A spin coater's 6 mm aluminium base has a service opening under the spindle, and this part closes it from below. Measured from the spindle's axis, with y to the rear, the opening is a 72 circle joined to a slot 40 wide, whose round end is centred at y 64. Four screw heads, 9.5 across, stand on the base's underside at x ±42, y ±42 and must stay clear. The cover carries only its own weight, but it hangs where the base vibrates most, at up to 8,000 rpm, so it should add little mass. Solvent drips may reach it. It comes off for seal changes with ordinary tools. 200 are needed a year.

With no load to carry, a flat 1.5 sheet is enough. In aluminium it weighs about 44 g; steel would weigh nearly three times that, just where the base should stay light.

The outline repeats the opening as a keyhole: a 102 circle and a tail 66 wide, ending at y 97. It laps the base by 15 round the circle and 13 along the tail, which leaves room for screws. The circle passes the neighbouring screw heads with 3.6 to spare.

Five 4.5 holes take M4 screws into the base: four on a 90 circle at 45°, and one at y 91 to hold the tail's end. Laser cutting gives outline and holes in one go, with no folds. Powder coating follows, with the screw seats masked.

The part in FreeCAD (millimetres):

```python
"""Hatch cover."""

import math
import FreeCAD as App
import Part
from FreeCAD import Vector

FINE = 16  # M16 x 1
CLEAR = {2.5: 2.9, 3: 3.4, 4: 4.5, 5: 5.5, FINE: 16.4}


def circle_of(d, start=0, count=4):
    """Places evenly spaced on a circle."""
    return [(d / 2 * math.cos(a), d / 2 * math.sin(a)) for a in (math.radians(start + 360 * k / count) for k in range(count))]


HATCH_SLOT_Y = 64
HATCH_COVER_D, HATCH_COVER_W = 102, 66
HATCH_SCREWS = [*circle_of(90, 45), (0, HATCH_SLOT_Y + 27)]
SHEET_T = 1.5


def hatch_outline(d, width):
    """A keyhole: round under the spindle, with a tail to the rear."""
    r, w = d / 2, width / 2
    y = math.sqrt(r**2 - w**2)  # where the tail leaves the round
    round_left, round_right = Vector(-w, y, 0), Vector(w, y, 0)
    tail_left, tail_right = Vector(-w, HATCH_SLOT_Y, 0), Vector(w, HATCH_SLOT_Y, 0)
    keyhole = Part.Wire([
        Part.Arc(round_left, Vector(0, -r, 0), round_right).toShape(),
        Part.LineSegment(round_right, tail_right).toShape(),
        Part.Arc(tail_right, Vector(0, HATCH_SLOT_Y + w, 0), tail_left).toShape(),
        Part.LineSegment(tail_left, round_left).toShape(),
    ])
    return Part.Face(keyhole)


outline = hatch_outline(HATCH_COVER_D, HATCH_COVER_W)
cover = outline.extrude(Vector(0, 0, SHEET_T))
for x, y in HATCH_SCREWS:
    cover = cover.cut(Part.makeCylinder(CLEAR[4] / 2, SHEET_T + 2, Vector(x, y, -1)))

result = cover
Part.show(result)
```
